At both ends of a servo motor's rotor a plate closes the row of magnets and takes the putty that balances it. The shaft's seat is 16.03 mm in diameter. On it sits an iron core of 24.6 mm, with magnets glued round it out to 29.6 mm and tape to 30 mm. One plate rests on a 19 mm shaft collar; behind the other end of the core the seat runs on for 3.5 mm. The rotor must pass through a 31 mm opening in assembly and turns at up to 5,000 rpm, warm and dry. With two in each motor, 100,000 are needed a year.

Steel here would lead the magnets' field round their ends, away from the gap, so the plate is brass. C260 strip is pierced and blanked, and the bore is then reamed to 16 mm, for 0.03 mm of interference on the seat.

The outside is 29 mm. That covers nearly the whole height of the magnets, so they can't creep out endways, yet stays inside the tape and clear of the 31 mm opening.

At 2 mm thick it fits on the 3.5 mm of seat. Ten holes of 2.5 mm on a 22.5 mm circle take the putty, one every 36°, so a correction can be placed near any angle. They leave 2 mm of brass both inside and outside, and the core and magnets close their backs.

CAD program (build123d, mm):

```python
"""Balance plate."""

from build123d import *

CORE_BORE = 16
PLATE_D, PLATE_T = 29, 2
PLATE_HOLES, PLATE_HOLE_D, PLATE_PCD = 10, 2.5, 22.5  # they take the balancing putty


def tube(d, bore, length):
    with BuildPart() as ring:
        with BuildSketch():
            Circle(d / 2)
            Circle(bore / 2, mode=Mode.SUBTRACT)
        extrude(amount=length)
    return ring.part


with BuildPart() as plate:
    add(tube(PLATE_D, CORE_BORE, PLATE_T))
    with PolarLocations(PLATE_PCD / 2, PLATE_HOLES):
        Hole(PLATE_HOLE_D / 2)

result = plate.part
```
